Live solder joints under a power supply's board lie close to its earthed steel base. This part insulates the base from them, and from the mains parts beside the walls.

Datum in mm: x right of centre, y back from the module's front, z up from the underside.

- Base: floor top z 0.8, from y 33.2; walls' inner faces x ±38.2; 1 mm bends.
- Board: underside z 4. Leads end at z 2.8, screw heads at z 1.6.
- Standoffs 5.35 across at (-30.5, 41), (28, 72), (31.5, 203).
- Mains half: y 35 to 124. Only here do the walls need cover.
- Keep off the walls: bulkhead ears back to y 44, air slots in the left wall from y 122, cover flanges above z 31.
- A cage key enters the floor behind y 203.
- Flame-retardant; 20,000 a year.

Only 0.8 mm is free between the floor and the screw heads, so the insulation is a film: 0.25 mm polycarbonate, V0 grade. That leaves 0.55 mm under the heads. It is cut with a steel-rule die, folded and stuck to the base.

The floor panel runs from y 33.5 to 198.5 and stops short of the cage's key. It has round holes 0.3 mm clear of the two front standoffs; the third stands behind its end.

Two flaps fold up the walls from y 45 to 121. They start behind the bulkhead's ears and end before the air slots, so they neither get pinched nor block air. Their tops at z 30.5 stay below the cover's flanges. The folds follow the base's bends, and the outer corners are rounded. The four inner corners, where the flaps leave the floor panel, are drawn sharp, and a tear would start there: the die must round them to 0.5 mm.

CAD program (OpenSCAD, mm):

```openscad
// Lower liner. Lies under the board and folds up beside its mains half.

$fn = 96;

WIDTH = 78;
CASE_T = 0.8;
BEND_R = 1;
INSIDE = WIDTH / 2 - CASE_T;  // inner face of a side wall
CAP_DEPTH = 33;
SEAM = 0.2;
CASE_FRONT = CAP_DEPTH + SEAM;
FLANGE_Z = 31;  // lower edge of the cover's side flanges
SEAT_D = 5.35;
SEATS = [[-30.5, 41], [28, 72], [31.5, 203]];  // standoffs; a heat sink screwed to the left wall carries the board's fourth corner
FILM = 0.25;
SIDE_EAR_Y = 44;
BARRIER_Y = 124;  // mains in front of it, low voltage behind
RAIL_ENDS = [146.5, 196.5];

knee = BEND_R + FILM;
flat = INSIDE - knee;
walls = [SIDE_EAR_Y + 1, BARRIER_Y - 3];
ends = [CASE_FRONT + 0.3, RAIL_ENDS[1] + 2];
length = walls[1] - walls[0];
middle = (walls[0] + walls[1]) / 2;

// Rectangle standing on y = 0, its two lower corners rounded
module round_bottom(width, height, r) {
    x = width / 2 - r;
    step = 360 / $fn;
    polygon(concat(
        [for (a = [180:step:270]) [-x + r * cos(a), r + r * sin(a)]],
        [for (a = [270:step:360]) [x + r * cos(a), r + r * sin(a)]],
        [[width / 2, height], [-width / 2, height]]
    ));
}

// The folded part: a rounded block, hollowed to the film's thickness
module folded() {
    intersection() {
        translate([0, middle, CASE_T])
            rotate([90, 0, 0])
                linear_extrude(length + 2, center = true)
                    difference() {
                        round_bottom(2 * INSIDE, FLANGE_Z, knee);
                        translate([0, FILM])
                            round_bottom(2 * (INSIDE - FILM), FLANGE_Z, BEND_R);
                    }

        // Side view, with the walls' upper corners rounded
        rotate([90, 0, 90])
            linear_extrude(WIDTH, center = true)
                translate([middle, FLANGE_Z - 0.5])
                    mirror([0, 1])
                        round_bottom(length, FLANGE_Z - 0.5, 2);
    }
}

// The sheet under the board
module sheet() {
    translate([0, (ends[0] + ends[1]) / 2, CASE_T])
        linear_extrude(FILM)
            offset(r = 2)
                square([2 * (flat - 0.3) - 4, ends[1] - ends[0] - 4], center = true);
}

module seats() {
    for (p = SEATS)
        translate(p)
            cylinder(h = CASE_T + FILM + 1, r = SEAT_D / 2 + 0.3);
}

difference() {
    union() {
        sheet();
        folded();
    }
    seats();
}
```
